- Datum: the elbow axis (y) crosses the forearm's roll axis (x) at zero.
- Joins the elbow reducer's output to the roll drive of a robot's forearm.
- Elbow output face at y = 41, looking to -y: 115 mm pilot, twelve M5 on 100 mm, 5 mm dowel at radius 50. The upper arm's boss stands at y = 91.
- Roll reducer seat at x = 132: 74 mm pilot, twelve M3 on 84 mm, flange 90 mm. The forearm's 114 mm neck reaches in to x = 162.5; its shoulder starts at x = 215.
- Roll motor, 40 mm square, 96 mm long, at y = -38, flange face x = 99, on a 3 mm plate with M4 screws at z = ±32. It goes in from the -y side.
- A cover shuts that side at y = 0: M4 at (-56, ±43), (9, ±70), (108, ±60), and one at x = 113, y = -62.
- Cables pass both hollow axes. Their tie bracket sits at y = 25 on two M4, 18 mm apart about x = -33, z = -57. An earth wire has an M4 screw in the elbow flange at x = 28, z = -24.
- Peak 178 N m about y, 58 N m about x.
- 400 a year.

Getting the motor in decides the form. Up to x = 122 the housing is a half shell, open toward -y; beyond that it is a full tube of 136 mm that surrounds the roll reducer and ends at x = 213, 2 mm before the forearm. It is sand cast in A356 round one core, with 5 mm walls.

Bending is light on the half shell: 178,000 x 68 / 2.2 million = 6 MPa. Twist is worse, because the section is open: 3 x 58,000 / (206 x 5²) = 34 MPa. Two 6 mm webs at z = ±42 therefore tie the roll drive's bulkhead to the elbow flange, and a bead thickens the open edges from x = 9 to the bulkhead.

The elbow flange is 9 mm thick, the bulkhead 10. Two posts on the bulkhead reach back to the motor plate. A rim of 168 mm surrounds the elbow reducer and stops at y = 89, 2 mm short of the upper arm.

The model, in build123d:

```python
"""Elbow housing."""

import functools
import math
from collections import namedtuple
from build123d import *

SHOULDER_Z = 860
SHOULDER_OFFSET = 150
UPPER_ARM = 350
FOREARM = 510
DRAFT = 1.2
LEAD_IN = 0.5
PILOT_DEPTH = 2.5
BOSS_R, BOSS_H = 7, 16
PITCH = {3: 0.5, 4: 0.7, 5: 0.8, 6: 1, 8: 1.25, 10: 1, 12: 1.75}
CLEARANCE = {3: 3.4, 4: 4.5, 5: 5.5, 6: 6.6, 8: 9, 12: 13.5}
J1_SEAT = 150
COLUMN_BOSSES = 338
J2_SEAT = 204
UPPER_BACK = 208
J3_SEAT = 85
ELBOW_RIM, ELBOW_RIM_R, ELBOW_CAP, ELBOW_CAP_R, ELBOW_CAP_EDGE = 89, 84, -96, 73, 28
TUBE_R, TUBE_END, ELBOW_WALL, ELBOW_BLEND, ELBOW_COVER_END = 68, 213, 5, 10, 122
ELBOW_SCREWS = [(x, s * z) for x, z in ((-56, 43), (9, 70), (108, 60)) for s in (1, -1)]
LUG_X, LUG_Y = 113, -62
J4_SEAT, ELBOW_PAD = 132, 7
GUSSET_Z, GUSSET_T, GUSSET_FROM, GUSSET_TO = 42, 6, 42, -38  # two webs tie the J4 bulkhead to the J3 flange, under the cover
WRIST_MOTOR_Z = -10
J5_SEAT = -56
J6_SEAT = 59
Reducer = namedtuple("Reducer", "name size ratio od flange out_d height pilot_d pilot shaft_d bore circle out_circle screw count web end_screw grams")
R40 = Reducer("40", 40, 50, 170, 28, 140, 53, 118, 9, 59, 46, 158, 122, 6, 12, 12, 4, 7700)
R32 = Reducer("32", 32, 80, 142, 24, 115, 44, 118, 9, 45, 36, 132, 100, 5, 12, 10, 3, 4500)
R32L = R32._replace(name="32 light", ratio=50, web=9, grams=3600)  # the catalogue's light type
R20 = Reducer("20", 20, 50, 90, 17, 75, 33, 74, 6, 30, 26, 84, 62, 3, 12, 8, None, 1400)
R17 = Reducer("17", 17, 50, 80, 14, 64, 25, 64, 6, 25, 19, 74, 54, 3, 8, 5, None, 850)
Motor = namedtuple("Motor", "watts torque square flange stator brake encoder pilot_d shaft_d circle screw plug hold grams")
M600 = Motor(600, 1.91, 80, 8, 56, 22, 20, 70, 14, 90, 5, "Mini-Fit 2x3", 2.4, 2900)
M400 = Motor(400, 1.27, 80, 8, 36, 22, 20, 70, 14, 90, 5, "Mini-Fit 2x3", 1.6, 2200)
M100 = Motor(100, 0.32, 40, 5, 52, 24, 20, 30, 8, 46, 3, "Micro-Fit 2x3", 0.38, 650)
Belt = namedtuple("Belt", "pitch offset depth root flank tip width back hub teeth stand set_screw plate motor_teeth")
B5 = Belt(5, 0.57, 2.2, 1.6, 6, 0.48, 12, 1.5, 8, 14, 11, 4, 5, 30)
B3 = Belt(3, 0.38, 1.25, 0.95, 8, 0.3, 6, 1.1, 6, 8, 12, 3, 3, 26)
Drive = namedtuple("Drive", "reducer motor belt teeth hub belt_teeth speed rated peak")
DRIVES = {"J1": Drive(R40, M600, B5, 64, B5.hub, 90, 326, 170, 395), "J2": Drive(R32, M600, B5, 40, B5.hub, 105, 326, 170, 395),
          "J3": Drive(R32L, M400, B5, 47, 3, 105, 444, 82, 178), "J4": Drive(R20, M100, B3, 40, B3.hub, 59, 444, 20, 58),
          "J5": Drive(R17, M100, B3, 40, B3.hub, 165, 450, 20, 44), "J6": Drive(R17, M100, B3, 33, B3.hub, 192, 537, 15, 44)}
ELBOW_SLOTS = [(0, -32), (0, 32)]
J2_MOTOR_HEADING = -74
BRACKET_HOLES = [(0, -9), (0, 9)]
BUNDLE_R = 8.5
BASE_REACH = 62
FOREARM_REACH = 32


def polar(radius, degrees):
    return radius * math.cos(math.radians(degrees)), radius * math.sin(math.radians(degrees))


def ring(circle, count, start=0):
    """Points on a bolt circle."""
    return [polar(circle / 2, start + 360 * k / count) for k in range(count)]


def corners(half_x, half_y, x=0, y=0):
    return [(x + a * half_x, y + b * half_y) for a, b in ((-1, -1), (1, -1), (1, 1), (-1, 1))]


def oblong(width, height, radius, x=0, y=0):
    """The outline of a rectangle with round corners."""
    return [(*p, radius) for p in corners(width / 2 - radius, height / 2 - radius, x, y)]


def level(z, way=1, x=0, y=0):
    """A plane across z, looking up or down."""
    return Plane((x, y, z), x_dir=(1, 0, 0), z_dir=(0, 0, way))


def side(y, way=-1, x=0, z=0):
    """A plane across y; looking to -y, its coordinates are x and z."""
    return Plane((x, y, z), x_dir=(1, 0, 0), z_dir=(0, way, 0))


def across(x, way=1, y=0, z=0):
    """A plane across x; looking to +x, its coordinates are y and z."""
    return Plane((x, y, z), x_dir=(0, 1, 0), z_dir=(way, 0, 0))


def outline(circles, inset=0):
    """The face inside arcs on the circles and their common tangents."""
    rounds = [(Vector(x, y), r - inset) for x, y, r in circles]
    if len(rounds) == 1:
        return Face(Wire.make_circle(rounds[0][1], Plane(rounds[0][0])))
    pairs = list(zip(rounds, rounds[1:] + rounds[:1]))
    normals = [math.degrees(math.atan2((b - a).Y, (b - a).X) - math.acos((ra - rb) / (b - a).length)) for (a, ra), (b, rb) in pairs]
    edges = []
    for k, ((a, ra), (b, rb)) in enumerate(pairs):
        turn = (normals[k] - normals[k - 1]) % 360 - 360 * (ra < 0)
        arc = [a + Vector(polar(ra, normals[k - 1] + turn * t)) for t in (0, 0.5, 1)]
        edges += [Edge.make_three_point_arc(*arc), Edge.make_line(arc[2], b + Vector(polar(rb, normals[k])))]
    return Face(Wire(edges))


def disc(radius, x=0, y=0):
    return outline([(x, y, radius)])


def polygon(*points):
    return Face(Wire.make_polygon(points))


def prism(plane, face, depth):
    """A face on a plane, drawn straight along the plane's normal."""
    return Solid.extrude(plane * face, plane.z_dir * depth)


def drafted(plane, face, depth, draft=DRAFT, edge=0):
    """A prism that narrows away from its plane, with its far edge rounded."""
    solid, way = prism(plane, face, depth), plane.z_dir * math.copysign(1, depth)
    walls = [f for f in solid.faces() if abs(f.normal_at().dot(way)) < 0.5]
    solid = solid.draft(walls, Plane(plane.origin, z_dir=way), draft)
    return solid.fillet(edge, solid.faces().sort_by(Axis((0, 0, 0), way))[-1].edges()) if edge else solid


def turned(plane, *profile):
    """A profile of (radius, height) points, revolved about the plane's normal."""
    return Solid.revolve(plane * (Plane.XZ * polygon(*profile)), 360, Axis(plane.origin, plane.z_dir))


def block(x0, x1, y0, y1, z0, z1):
    return Solid.make_box(x1 - x0, y1 - y0, z1 - z0, Plane((x0, y0, z0)))


def crease(part, a, b):
    """The edges of a part along which the skins of two solids cross."""
    on = lambda solid, edge: solid.shell().distance_to(edge @ 0.4) < 1e-3
    return [e for e in part.edges() if on(a, e) and on(b, e)]


def posts(plane, points, height, radius=BOSS_R):
    """Bosses whose tops lie on a plane."""
    return [turned(plane.shift_origin(plane.from_local_coords(p)), (0, 0), (radius, 0), (radius + height * 0.03, -height), (0, -height)) for p in points]


Holes = namedtuple("Holes", "plane points d depth kind through", defaults=[False])
CENTRE = [(0, 0)]


def core_depth(holes):
    return holes.depth + 3 * PITCH[holes.d]


def drill(*patterns):
    """Cuts patterns of holes from the piece that is being built."""
    for h in patterns:
        r = h.d / 2
        mouth = [(r + LEAD_IN, 0), (r, -LEAD_IN)] if h.kind == "seat" else [(r, 0)]
        floor = [(0, -h.depth)]
        if h.kind == "tap" and not h.through:
            core = (h.d - PITCH[h.d]) / 2
            floor = [(core, -h.depth), (core, -core_depth(h)), (0, -core_depth(h) - core * math.tan(math.radians(20)))]
        cutter = turned(Plane.XY, (0, 0), *mouth, (r, -h.depth), *floor)
        add([h.plane.location * Pos(*p) * cutter for p in h.points], mode=Mode.SUBTRACT, clean=False)


def centres(drive):
    """The distance of the pulleys that the belt's length gives."""
    b = (drive.belt_teeth - (drive.teeth + drive.belt.motor_teeth) / 2) * drive.belt.pitch / 4
    return b + math.sqrt(b * b - ((drive.teeth - drive.belt.motor_teeth) * drive.belt.pitch / math.pi) ** 2 / 8)


def hub_face(reducer):
    return -reducer.pilot - 1


SEAT = {"J1": level(J1_SEAT), "J2": side(J2_SEAT, -1, -SHOULDER_OFFSET, SHOULDER_Z), "J3": side(J3_SEAT, -1, UPPER_ARM),
        "J4": across(J4_SEAT), "J5": side(J5_SEAT, 1), "J6": across(J6_SEAT)}
OUTPUT = {"J1": level(J1_SEAT + R40.height), "J2": side(J2_SEAT - R32.height), "J3": side(J3_SEAT - R32L.height),
          "J4": across(J4_SEAT + R20.height - FOREARM), "J5": side(J5_SEAT + R17.height, 1), "J6": level(0)}
WEB = {j: OUTPUT[j].offset(d.reducer.web) for j, d in DRIVES.items()}


def motor_place(joint, heading):
    """A motor that faces its reducer's input."""
    d = DRIVES[joint]
    return SEAT[joint].location * Rot(0, 0, heading + 180) * Pos(-centres(d), 0, hub_face(d.reducer) - d.hub - d.belt.teeth - d.belt.stand)


def wrist_motor_place(joint, way):
    """A motor that lies across the forearm, its sockets toward +z."""
    x = -math.sqrt(centres(DRIVES[joint]) ** 2 - WRIST_MOTOR_Z ** 2)
    return Plane((x, way * (-J5_SEAT - hub_face(R17) + B3.hub - B3.stand), WRIST_MOTOR_Z), x_dir=(0, 0, -1), z_dir=(0, way, 0)).location


MOTOR = {"J1": motor_place("J1", 90), "J2": motor_place("J2", J2_MOTOR_HEADING), "J3": motor_place("J3", 180), "J4": motor_place("J4", 180),
         "J5": wrist_motor_place("J5", -1), "J6": wrist_motor_place("J6", 1)}
OVER = Rot(180, 0, 0)
BRACKET = {"base": level(MOTOR["J1"].position.Z + B5.plate, -1, 0, -BASE_REACH - BUNDLE_R).location * Rot(0, 0, -90),
           "foot": side(COLUMN_BOSSES, -1, -45, 420).location * Rot(0, 0, -90),
           "shelf": side(COLUMN_BOSSES, -1, 5, 476).location * Rot(0, 0, 90),
           "column": side(COLUMN_BOSSES, -1, -2, 600).location * Rot(0, 0, 90),
           "neck": side(COLUMN_BOSSES, -1, -38, 817).location * Rot(0, 0, 140),
           "shoulder": WEB["J2"].location * Rot(0, 0, 210) * Pos(-76, 0),
           "upper": side(UPPER_BACK - 13, -1, 261, 42).location * Rot(0, 0, 168),
           "elbow": WEB["J3"].location * Rot(0, 0, 60) * Pos(-66, 0, ELBOW_PAD),
           "forearm": WEB["J4"].location * Pos(FOREARM_REACH + BUNDLE_R, -2, 4) * Rot(0, 0, 180)}


def seat_holes(joint, wall):
    """The pilot bore and the bolt ring that carry a reducer."""
    r = DRIVES[joint].reducer
    return {f"{joint} pilot bore": Holes(SEAT[joint], CENTRE, r.pilot_d, wall, "seat", True),
            f"{joint} bolt ring": Holes(SEAT[joint], ring(r.circle, r.count), r.screw, wall, "tap", True)}


def output_holes(joint):
    """The recess, bolt ring, dowel hole and cable bore by which a link sits on a reducer's output."""
    r = DRIVES[joint].reducer
    under = Plane(OUTPUT[joint].location * OVER)
    return {f"{joint} output recess": Holes(under.offset(PILOT_DEPTH), CENTRE, r.out_d, PILOT_DEPTH, "seat"),
            f"{joint} cable bore": Holes(under, CENTRE, r.shaft_d + 5, r.web, "pocket", True),
            f"{joint} output screws": Holes(under, ring(r.out_circle, r.count, 180 / r.count), CLEARANCE[r.screw], r.web, "drill", True),
            f"{joint} dowel": Holes(under, [(-r.out_circle / 2, 0)], r.screw + 0.1, r.web, "drill", True)}


def bracket_holes(name, depth=8, through=False):
    return {f"{name} bracket": Holes(Plane(BRACKET[name]), BRACKET_HOLES, 4, depth, "tap", through)}


def earth_holes(plane, points=CENTRE, depth=8, through=False):
    """Each earth wire has a screw of its own, on a machined face that stays bare."""
    return {"earth screws": Holes(plane, points, 4, depth, "tap", through)}


ELBOW_HOLES = {**output_holes("J3"), **seat_holes("J4", J4_SEAT - ELBOW_COVER_END), **bracket_holes("elbow"), **earth_holes(WEB["J3"], [polar(37, -40)], R32L.web, True),
               "J4 motor plate": Holes(Plane(MOTOR["J4"] * Pos(0, 0, B3.plate) * OVER), ELBOW_SLOTS, 4, 9, "tap"),
               "cover": Holes(side(0), ELBOW_SCREWS, 4, 9, "tap"),
               "cover lug": Holes(side(LUG_Y), [(LUG_X, 0)], 4, 6, "tap", True)}


@functools.cache
def elbow_skin(inset=0):
    """A blunt cone along J3 that flows into the tube along J4."""
    length = ELBOW_RIM - ELBOW_CAP
    seam_behind = Plane((0, ELBOW_RIM, 0), (-1, 0, 0), (0, -1, 0))
    cone = drafted(seam_behind, disc(ELBOW_RIM_R - inset), length - inset, math.degrees(math.atan((ELBOW_RIM_R - ELBOW_CAP_R) / length)), ELBOW_CAP_EDGE - inset)
    tube = prism(across(0), disc(TUBE_R - inset), TUBE_END)
    with BuildPart() as p:
        add([cone, tube])
        fillet(crease(p.part, cone, tube), ELBOW_BLEND + inset)
    return p.part


def elbow_gussets():
    """They stand clear of the cover."""
    web = WEB["J3"].origin.Y
    plan = polygon((GUSSET_FROM, web + 2), (GUSSET_FROM + web, -4), (ELBOW_COVER_END, GUSSET_TO), (ELBOW_COVER_END, TUBE_R), (ELBOW_RIM_R - 10, TUBE_R), (ELBOW_RIM_R - 10, web + 2))
    return [prism(level(s * GUSSET_Z), plan, s * GUSSET_T) for s in (1, -1)]


def elbow_body(stock=0):
    plate, lug = ELBOW_HOLES["J4 motor plate"], ELBOW_HOLES["cover lug"]
    with BuildPart() as p:
        add(elbow_skin())
        add(block(-100, ELBOW_COVER_END, -100, 0, -100, 100), mode=Mode.SUBTRACT)
        add([gusset.split(side(0)) for gusset in elbow_gussets()])
        add(posts(plate.plane.offset(stock), plate.points, 24, 6))
        extrude(lug.plane * outline([(LUG_X, 0, 6), (ELBOW_COVER_END + 2, 0, 7)]), -lug.depth)
    return p.part


def elbow_room(stock=0):
    with BuildPart() as p:
        add(elbow_skin(ELBOW_WALL) & block(-100, ELBOW_COVER_END, -2, 80, -100, 100))
        extrude(WEB["J3"] * disc(ELBOW_RIM_R - 1), -60, mode=Mode.SUBTRACT)
        add(posts(side(-3), ELBOW_SCREWS, BOSS_H + 3) + elbow_gussets(), mode=Mode.SUBTRACT)
        add(block(ELBOW_SCREWS[2][0], ELBOW_COVER_END, -3, BOSS_H, -100, 100) - elbow_skin(2 * ELBOW_WALL), mode=Mode.SUBTRACT)  # a bead along the open edges
        extrude(Plane(BRACKET["elbow"]) * outline(oblong(24, 32, 4, -5)), -ELBOW_PAD - 1, mode=Mode.SUBTRACT)
        extrude(OUTPUT["J3"].offset(-PILOT_DEPTH) * disc(ELBOW_RIM_R - 7), -50)
        extrude(OUTPUT["J3"] * disc(R32L.shaft_d / 2), 15, both=True)
        extrude(SEAT["J4"].offset(stock) * disc(TUBE_R - ELBOW_WALL - 1 - stock), TUBE_END - J4_SEAT + 2)
        extrude(SEAT["J4"].offset(6) * disc(TUBE_R - ELBOW_WALL), TUBE_END - J4_SEAT)
        extrude(SEAT["J4"] * disc(R20.pilot_d / 2 - 2), 12, both=True)
    return p.part


with BuildPart() as p:
    add(elbow_body())
    add(elbow_room(), mode=Mode.SUBTRACT)
    drill(*ELBOW_HOLES.values())

result = p.part
```
